- Job: a frame that holds a fuel tank inside an aircraft's pod and ties the pod's shell to two rails. Two per aircraft, 80 a year.
- Datum: x from the pod's middle, z above the ground.
- Tank: 192 mm wide, from z = 250 to 366, corners of 48 mm radius, wrapped in foam that is squeezed to 2.5 mm.
- Shell: inside half width 108 mm at z = 343, floor at z = 234, with rounded lower corners. A joining strip 24 mm wide and 0.5 mm thick lies on the floor's middle.
- What closes the pod above starts at z = 398.
- Rails: 14 × 10 mm at x = ±70, top at z = 385.
- Three cable runs of 18 mm at x = 0 and ±36, z = 382.
- Load: half of a 5.7 kg full tank at 3 g, about 84 N.

The load is small and the outline is awkward, so this is a flat piece: 6 mm plywood, cut by laser and varnished. No tool is needed, and the edge gives the glue a 6 mm land on the shell.

The opening follows the tank with 2.5 mm all round for the foam. That leaves 7 to 9 mm beside the tank and about 5 mm at its lower corners. Each side carries 42 N, which is under 2 MPa of direct stress even there, and the bonded shell backs the thin places.

The ring stops at z = 397, 1 mm under what closes the pod. Its upper corners are cut back, and its foot is flat to clear the joining strip. The rails pass through windows with 0.2 mm of play for glue. The three cable holes lie in the 28 mm band over the tank.

CAD program (FreeCAD, mm):

```python
"""Tank ring."""

import math
import FreeCAD as App
import Part
from FreeCAD import Vector

PORT, STARBOARD = 1, -1
BOND, PLAY = 0.12, 0.2  # a glue line, and the play of a glued tube or tab in its hole
STRIP_ROOM = 1.4
THICK_PLY = 6
POD_ROWS = [(-917, 0, 343, 343, 343), (-897, 27, 314, 378, 343), (-850, 53, 285, 416, 343), (-780, 78, 257, 452, 343),
            (-700, 96, 240, 478, 343), (-620, 106, 233, 490, 343), (-550, 110, 232, 491, 343), (-440, 110, 232, 480, 343),
            (-330, 110, 232, 464, 343), (-220, 110, 232, 458, 343), (-60, 110, 232, 463, 343), (190, 110, 232, 464, 343),
            (365, 96, 238, 456, 343)]
POD_FULL = (2.5, 3)  # how square the section is, above and below its widest line
POD_WALL = 2
SEAM_Z = 398
SEAL_Z = (390, 404)
SEAL_T = 1.5
LONGERON_X, LONGERON_W, LONGERON_H, LONGERON_TOP = 70, 14, 10, 385
RING_Y = (-110, 100)
HARNESS_X, HARNESS_Z, HARNESS_D = 36, 382, 18  # cable ways over the tank
TANK_HALF = 96
TANK_Z = (250, 366)
TANK_R = 48
TANK_BAND = (12, 2.5)
LEAN = math.tan(math.radians(1.5))  # draft at the parting of the formed halves


def sizes_at(y, wall=0):
    """Half width, bottom, top and widest line at y, a wall's thickness inside the skin. The lines leave the nose square and never overshoot a row."""
    if wall:
        near = [(sizes_at(y + wall * math.sin(a)), wall * math.cos(a)) for a in map(math.radians, range(-80, 81, 10))]
        return min(s[0] - d for s, d in near), max(s[1] + d for s, d in near), min(s[2] - d for s, d in near), sizes_at(y)[3]
    rows = POD_ROWS
    knots = [math.sqrt(row[0] - rows[0][0]) for row in rows]
    u = math.sqrt(max(y - rows[0][0], 0))
    k = min(sum(knot <= u for knot in knots), len(rows) - 1) - 1
    step = knots[k + 1] - knots[k]
    t, beyond, sizes = min((u - knots[k]) / step, 1), max(u - knots[-1], 0), []
    for column in range(1, 5):
        rates = [(b[column] - a[column]) / (q - p) for a, b, p, q in zip(rows, rows[1:], knots, knots[1:])]
        slopes = [rates[0], *(2 * p * q / (p + q) if p * q > 0 else 0 for p, q in zip(rates, rates[1:])), rates[-1]]
        sizes.append((1 + 2 * t) * (1 - t) ** 2 * rows[k][column] + t * t * (3 - 2 * t) * rows[k + 1][column]
                     + step * t * (1 - t) * ((1 - t) * slopes[k] - t * slopes[k + 1]) + beyond * slopes[-1])
    return tuple(sizes)


def oval(y, sizes, full):
    """A closed section across y: a superellipse in two halves."""
    half, bottom, top, mid = sizes
    points = []
    for k in range(17):
        across, up = math.sin(math.pi * k / 16), -math.cos(math.pi * k / 16)
        n, high = (full[0], top - mid) if up > 0 else (full[1], mid - bottom)
        r = (abs(across) ** n + abs(up) ** n) ** (-1 / n)
        x = half * r * across if 0 < k < 16 else 0
        points.append((x, mid + (high - LEAN * x) * r * up))
    halves = []
    for side in (PORT, STARBOARD):
        speed = half * math.pi / 16
        curve = Part.BSplineCurve()
        curve.interpolate(Points=[Vector(side * x, y, z) for x, z in points],
                          Parameters=[float(k) for k in range(17)],
                          InitialTangent=Vector(side * speed, 0, LEAN * speed),
                          FinalTangent=Vector(-side * speed, 0, LEAN * speed))
        halves.append(curve.toShape())
    return Part.Wire(halves)


def fullness(wall):
    """Inside an even wall, a section is a little squarer than outside."""
    half = max(row[1] for row in POD_ROWS)
    return [math.log(0.5) / math.log((half * 0.5 ** (1 / n) - wall * math.sqrt(0.5)) / (half - wall)) for n in POD_FULL]


def frame_outline(wall, y, thickness):
    """The largest flat outline that fits the shell over a frame's thickness, in the frame's own x and z."""
    a, b = (sizes_at(y + s * thickness / 2, wall + BOND) for s in (-1, 1))
    return Part.Face(oval(0, (min(a[0], b[0]), max(a[1], b[1]), min(a[2], b[2]), a[3]), fullness(wall)))


def between_strips(wall, y, thickness):
    """The lowest and highest z of a frame that the joining strips pass."""
    faces = [sizes_at(y + s * thickness / 2) for s in (-1, 1)]
    return max(face[1] for face in faces) + wall + STRIP_ROOM, min(face[2] for face in faces) - wall - STRIP_ROOM


def flank(y, z):
    """The point of the port side at y and z."""
    half, bottom, top, mid = sizes_at(y)
    n, high = (POD_FULL[0], top - mid) if z > mid else (POD_FULL[1], mid - bottom)
    return Vector(half * (1 - abs((z - mid) / (high - LEAN * half)) ** n) ** (1 / n), y, z)


def block(x, z, width, height):
    """A block right through the frame, centred on x and z."""
    return Part.makeBox(width, 2 * THICK_PLY, height, Vector(x - width / 2, -THICK_PLY, z - height / 2))


def tank_section(gap):
    outline = block(0, sum(TANK_Z) / 2, 2 * (TANK_HALF + gap), TANK_Z[1] - TANK_Z[0] + 2 * gap)
    corners = [e for e in outline.Edges if abs(e.CenterOfMass.y) < 0.001]
    return outline.makeFillet(TANK_R + gap, corners)


HARNESS_HOLES = [(x, HARNESS_Z, HARNESS_D) for x in (HARNESS_X, 0, -HARNESS_X)]
y = RING_Y[0]
holes = HARNESS_HOLES

outline = frame_outline(POD_WALL, y, THICK_PLY)
part = outline.extrude(Vector(0, THICK_PLY / 2, 0)).fuse(outline.extrude(Vector(0, -THICK_PLY / 2, 0))).removeSplitter()

part = part.cut(block(0, SEAM_Z - 1 + 100, 300, 200))
part = part.cut(block(0, between_strips(POD_WALL, y, THICK_PLY)[0] - 10, 300, 20))
for side in (PORT, STARBOARD):
    # cuts the upper corners back, as on the pod's frames that a seal passes; none passes here
    part = part.cut(block(side * (flank(y, SEAM_Z).x - POD_WALL - SEAL_T - 2 + 20), SEAL_Z[0] - 0.5 + 10, 40, 20))
for x in (LONGERON_X, -LONGERON_X):
    part = part.cut(block(x, LONGERON_TOP - LONGERON_H / 2, LONGERON_W + PLAY, LONGERON_H + PLAY))
part = part.cut(tank_section(TANK_BAND[1]))
for x, z, d in holes:
    part = part.cut(Part.makeCylinder(d / 2, 2 * THICK_PLY, Vector(x, -THICK_PLY, z), Vector(0, 1, 0)))

result = part
Part.show(result)
```
